Turn a lead screw's rotation into a straight push on a lever: that is the job, in a spectrophotometer where 1 mm of travel means 26.8 nm. 1,500 a year.

The stainless screw is M8 × 1. Beside it, 22 mm away and parallel, is a fixed 4 mm rod. The lever ends in a vertical 4 mm pin that bears on the part's end face with up to 3 N. The pin's lower end is 5.9 mm above the screw's axis, the lever's underside 11.9 mm above it. As the lever swings, the contact wanders across the face from 8 mm on the rod's side of the screw to 9.2 mm on the other. Bearings 60 mm apart limit the travel, of which 42 mm are needed. A reflective sensor looks at the part's side from 33 mm beyond the screw, past the rod.

The travel fixes the length: 60 - 42 leaves 18 mm, and I take 16, which gives 44 mm of travel and 16 turns of thread. Free-cutting brass runs well on a stainless screw and mills quickly from a block.

The end face is flat and square to the screw, because the lever's geometry needs a flat for its round pin. It rises 9.5 mm above the axis, so 3.6 mm of the pin bears on it while the pin passes over the thread. It reaches 14 mm to the far side, well past the contact's last place.

An arm runs to the rod and on to 31 mm, 2 mm from the sensor. Its 4.6 mm bore is loose on the 4 mm rod, so that rod and screw can't bind if they aren't quite parallel. The slack lets the nut turn by 0.6 / 22 rad, which is 0.004 mm of travel or 0.12 nm. Approaching each wavelength from the same side removes it.

CAD program (OpenSCAD, mm):

```openscad
// Drive nut. The screw's axis is z and +y is up; the lever's pin bears on the face at z = 0.

$fn = 96;

GUIDE_OFFSET = 22;
GUIDE_BORE = 4.6;
NUT_L = 16;
eps = 0.01;

module block(x0, x1, y0, y1, z0, z1, r) {
    translate([x0, y0, z0])
        linear_extrude(z1 - z0)
            offset(r) offset(delta = -r)
                square([x1 - x0, y1 - y0]);
}

module hole(place, d, z0, z1) {
    translate([place[0], place[1], z0 - eps])
        cylinder(d = d, h = z1 - z0 + 2 * eps);
}

difference() {
    block(-GUIDE_OFFSET - 9, 14, -7, 9.5, 0, NUT_L, r = 2);
    hole([0, 0], 8, 0, NUT_L);
    hole([-GUIDE_OFFSET, 0], GUIDE_BORE, 0, NUT_L);  // loose on the rod, which only keeps it from turning
}
```
